Datum: the cap's lower rim, height 0, on the antenna's axis.

- Covers the wires of a 5.8 GHz antenna on top of a racing quadcopter.
- Rim rests on a rubber bumper ring, 34.6 mm outside and 31.9 inside. The ring should take side knocks before the cap does.
- A spigot, 31.9 mm across at its foot 2.5 mm below the rim, narrows upward by 1 degree a side. It is 31.8 mm across at the rim and comes up 1.5 mm past it. The cap is centred on it and glued.
- Inside: three thin wire lobes within 13.4 mm of the axis. They reach 7.5 mm up, at about 10 mm from the axis, and must not be touched.
- Room above: 24 mm to the lid of the carrying case.
- Load: the craft, 550 g, may be lifted by the cap, 5.4 N.
- Full sun, rain, crashes onto grass. Must not weaken the signal.
- Needed: 3,000 a year.

A thin, even shell disturbs the signal least. The cap is moulded in ASA, which stands sunlight, with a 1.1 mm wall, small beside the 52 mm wavelength.

The rim is 34.2 mm across, so the bumper stands 0.2 mm proud of it. Its bore of 32.0 mm leaves 0.09 mm all round the spigot for glue, and the gap stays even, since both narrow upward by 1 degree a side. Even 1.2 mm of overlap gives 120 mm², so lifting the craft puts under 0.05 MPa on the joint.

Above a 3.5 mm straight rim, a sloping shoulder leads into a dome, whose top is 12.6 mm above the rim. The dome follows the lobes and clears them by about 0.7 mm. A flat lid would be a weaker shape under a blow from above.

The inside corner between rim and dome is rounded to 0.6 mm, since a sharp one would start cracks. The mould parts at the rim, with 1 degree of draft on the straight part, and the cap comes off the core without slides.

The part in build123d (millimetres):

```python
"""Antenna cap. Its rim lies on z = 0."""

import math
from build123d import *

CAP_D, CAP_RIM, CAP_H = 34.2, 3.5, 12.6
DOME_D, DOME_FOOT = 30.4, 4.7  # the dome rises from a sloping shoulder
CAP_WALL = 1.1
CAP_INSIDE_R = 0.6  # inside the shoulder, where rim and dome meet
SPIGOT_D = 31.9
DRAFT = 1


def dome_radius(rim, rise):
    return (rim**2 + rise**2) / (2 * rise)


outer, inner, lean = CAP_D / 2, SPIGOT_D / 2 + 0.05, math.tan(math.radians(DRAFT))
ball = dome_radius(DOME_D / 2, CAP_H - DOME_FOOT)
centre, ledge = Vector(0, CAP_H - ball), CAP_RIM - CAP_WALL / 2
shoulder, foot = Vector(outer - CAP_RIM * lean, CAP_RIM), Vector(DOME_D / 2, DOME_FOOT)
knee, nook = centre + (foot - centre) * (1 - CAP_WALL / ball), Vector(inner - ledge * lean, ledge)
with BuildPart() as cap:
    with BuildSketch(Plane.XZ) as section:
        with BuildLine():
            Polyline(knee, nook, (inner, 0), (outer, 0), shoulder, foot)
            RadiusArc(foot, (0, CAP_H), -ball)
            Line((0, CAP_H), (0, CAP_H - CAP_WALL))
            RadiusArc((0, CAP_H - CAP_WALL), knee, ball - CAP_WALL)
        make_face()
        for corner, radius in ((shoulder, 1.5), (foot, 3), (nook, CAP_INSIDE_R)):
            fillet(section.vertices().sort_by_distance(corner)[0], radius)
    revolve(axis=Axis.Z)

result = cap.part
```
